This is the outer part of a prosthetic index finger, which curls as the hand closes. The origin is its joint axis, along z toward the thumb's side; x runs along the segment, y to the palm.

- The finger ends in a hollow of 9.9 mm radius with a tongue 7.2 mm wide and 3.1 mm in radius, whose neck reaches only 2.3 mm from the axis on the palm's side. A 3 × 12 mm pin joins them; the tip swings about 75°, up to a bend of 107° against the finger in the fist.
- A link 1.5 mm thick pulls on a 2 × 11 mm pin, 6 mm from the axis, 13° from x toward y.
- A rubber pad, 10.4 mm across and 3 mm high, must meet the thumb: base centre at (36.8, 11.5, −10.2), facing 70° from x toward y and tilted 25° toward −z.
- Under the pad go a sensor, 8 × 2 mm, and a plunger with an 8.2 mm spigot and a 10.4 × 0.8 mm flange, 2.4 mm high in all. Past 0.4 mm of travel, the sensor must carry no more load.
- A 0.6 mm lead runs back to the joint.
- Grip 40 N; both pins removable. Twelve a year.

The pad's tilted position and the crossing slots make this a shape for printing, in PA12.

The joint end is a ball of 9.5 mm radius, which turns in the finger's hollow with 0.4 mm to spare. A 7.7 mm slot takes the tongue and a 2 mm slot takes the link. The end segment is bent by 35° and leans toward the middle finger, to bring the pad to the thumb.

The sensor lies in an 8.6 mm pocket. Round it is a rim, 0.4 mm below the plunger's flange. When the sensor has given 0.4 mm, the flange lands there and the nylon takes the rest of the grip.

In the plane of the curl the grip is 36 N, 31 mm from the joint. With the finger open the link pulls on a lever of only 3.4 mm, so its pin sees up to 330 N. Both pins have 0.4 mm chamfers, so this one bears on two 4.1 mm lengths, at about 20 MPa. The joint pin carries nearly the same force, 325 N, on two lengths of only 1.75 mm: about 31 MPa, and about 41 MPa on the thumb's side, because the tilted pad is also pushed sideways. That is the most heavily loaded seat in the part, and too near the yield of printed PA12, about 45 MPa. The joint pin must be 15 mm long, in a hole 1.5 mm deeper (`JOINT_PIN_HALF = 7.5`). It then bears on 3.25 mm a side, at about 22 MPa on the thumb's side, and 1.9 mm of the ball is left beyond it. Both pins press into blind holes, with 1.6 mm holes behind them for a punch. A 1.2 mm groove takes the lead.

CAD program (CadQuery, mm):

```python
"""Index tip."""

import math
import cadquery as cq

NYLON_PRESS = 0.05
PRINT_PLAY = 0.25
FINGERS = {
    "index": (44, 11.8, 49, 11, 78, 6, 25, 12.5),
    "middle": (21, 11.8, 44, 10.8, 87, 1.5, 22, 10),
    "ring": (-1, 11.2, 43, 10.2, 88, 4.5, 22, 11),
    "little": (-20, 9.8, 36, 9.2, 88, 9, 18, 10),
}
SEAM_WIDTH, SEAM_DEPTH = 1, 0.6
GRIP_RANGE = 72
TIPS = {"index": (107, 35, -8, -25), "middle": (89, 32, 0, 25), "ring": (92, 40, 0, 0), "little": (95, 40, 0, 0)}
GRIP_PAD_R = 6
GRIP_PAD_HEIGHT = 3
GRIP_PAD_PROUD = 0.8
PULP_ANGLE = 35
SENSOR_D, SENSOR_HEIGHT, SENSOR_STROKE = 8, 2, 0.4
PLUNGER_FLANGE = 0.8
PLUNGER_HEIGHT = 2.4
PIVOT_D, LINK_PIN_D, LINK_CRANK, LINK_THICK = 3, 2, 6, 1.5
TIP_PIN_ANGLE = 120
HUB_R, NECK = 3.1, 2.3  # of the tongue at the middle joint
JOINT_PIN_HALF = 6
TIP_PIN_HALF = 5.5
PUNCH_D = 1.6
Z = cq.Vector(0, 0, 1)


def polar(radius, angle, z=0):
    return cq.Vector(radius * math.cos(math.radians(angle)), radius * math.sin(math.radians(angle)), z)


def capsule(a, radius_a, b, radius_b):
    """Two balls and the cone that touches both."""
    way = b - a
    lean = math.degrees(math.asin((radius_a - radius_b) / way.Length))
    far = cq.Vector(0, way.Length, 0)
    shoulder = far + polar(radius_b, lean)
    solid = (
        cq.Workplane("XZ")
        .moveTo(0, -radius_a)
        .threePointArc(polar(radius_a, -45).toTuple()[:2], polar(radius_a, lean).toTuple()[:2])
        .lineTo(shoulder.x, shoulder.y)
        .threePointArc((far + polar(radius_b, 45)).toTuple()[:2], (0, way.Length + radius_b))
        .close()
        .revolve(360, (0, 0, 0), (0, 1, 0))
    )
    place = cq.Location(cq.Plane(a, Z.cross(way), way)) * cq.Location((0, 0, 0), (0, 0, 1), -25)
    return cq.Workplane(obj=solid.val().moved(place))


def swept(radius, first, last, half, reach=20, centre=cq.Vector(0, 0, 0)):
    """The room that a bar of this half width takes as it swings about a centre from one angle to another."""
    start, end = polar(radius, first - 90), polar(radius, last + 90)
    back = polar(radius, (first + last) / 2 + 180)
    room = (
        cq.Workplane("XY", origin=(centre.x, centre.y, -half))
        .moveTo(start.x, start.y)
        .threePointArc((back.x, back.y), (end.x, end.y))
    )
    for corner in (end + polar(reach, last), polar(1.5 * reach, (first + last) / 2), start + polar(reach, first)):
        room = room.lineTo(corner.x, corner.y)
    return room.close().extrude(2 * half)


def rod(d, start, length):
    return cq.Workplane("XY", origin=start.toTuple()).circle(d / 2).extrude(length)


def pad_place(centre, radius, angle, tilt=0):
    """Under the grip pad on a digit's round end, with z pointing out of it."""
    way, up = (polar(math.cos(math.radians(a)), angle, math.sin(math.radians(a))) for a in (tilt, tilt + 90))
    return cq.Plane(centre + way * (radius + GRIP_PAD_PROUD - GRIP_PAD_HEIGHT), up, way)


SENSOR_FLOOR = -PLUNGER_HEIGHT - SENSOR_HEIGHT

finger = "index"

turn, bend, lean, tilt = TIPS[finger]
ball, middle, slit, straight = FINGERS[finger][3] - 1.5, FINGERS[finger][6], LINK_THICK / 2 + PRINT_PLAY, 180 - turn
tip_centre = cq.Vector(middle, 0, 0) + polar(FINGERS[finger][7], bend, lean)
tip_pin = polar(LINK_CRANK, TIP_PIN_ANGLE - turn)
sensor_place = pad_place(tip_centre, ball - 2.2, bend + PULP_ANGLE, tilt)

tip = capsule(cq.Vector(0, 0, 0), ball, cq.Vector(middle, 0, 0), ball - 0.6)
tip = tip.union(capsule(cq.Vector(middle + 0.6, 0.4, 0), ball - 1, tip_centre, ball - 2.2))

floor = ball - 0.6 - SEAM_DEPTH  # seam at the outer joint
tip = tip.cut(cq.Workplane("YZ", origin=(middle - 2.5, 0, 0)).circle(ball + 1).circle(floor).extrude(SEAM_WIDTH))

cheek = 3.6 + PRINT_PLAY  # the tongue's slot leaves 1.6 of wall round the link's pin, which bears over its whole length
tip = tip.cut(swept(NECK + PRINT_PLAY, straight, straight + 30, cheek))
tip = tip.cut(swept(HUB_R + PRINT_PLAY, straight + 30, straight + GRIP_RANGE + 12, cheek))
tip = tip.cut(swept(2.8, straight + 8, straight + 95, slit, centre=tip_pin))

tip = tip.cut(rod(PIVOT_D - NYLON_PRESS, Z * JOINT_PIN_HALF, -20))
tip = tip.cut(rod(LINK_PIN_D - NYLON_PRESS, tip_pin + Z * TIP_PIN_HALF, -20))
for at in (cq.Vector(0, 0, 0), tip_pin):  # for a punch
    tip = tip.cut(rod(PUNCH_D, at, 20))

# the pocket for sensor and plunger and the rim that the plunger lands on
tip = tip.cut(
    cq.Workplane(sensor_place)
    .workplane(offset=-(PLUNGER_FLANGE + SENSOR_STROKE))
    .circle(GRIP_PAD_R + 0.3)
    .extrude(9)
)
tip = tip.cut(cq.Workplane(sensor_place).workplane(offset=SENSOR_FLOOR).circle(SENSOR_D / 2 + 0.3).extrude(9))

# a groove for the sensor's lead, open to the left of its way
groove = [
    cq.Vector(10, ball - 2.6, 0),
    cq.Vector(middle - 4, ball - 3.6, 0),
    sensor_place.toWorldCoords((0, -3.6, SENSOR_FLOOR + 0.3)),
]
for a, b in zip(groove, groove[1:]):
    along = b - a
    tip = tip.cut(
        cq.Workplane(cq.Plane(a, along.cross(Z), along))
        .workplane(offset=-0.5)
        .center(-4.5, 0)
        .rect(9, 1.2)
        .extrude(along.Length + 1)
    )

result = tip
```
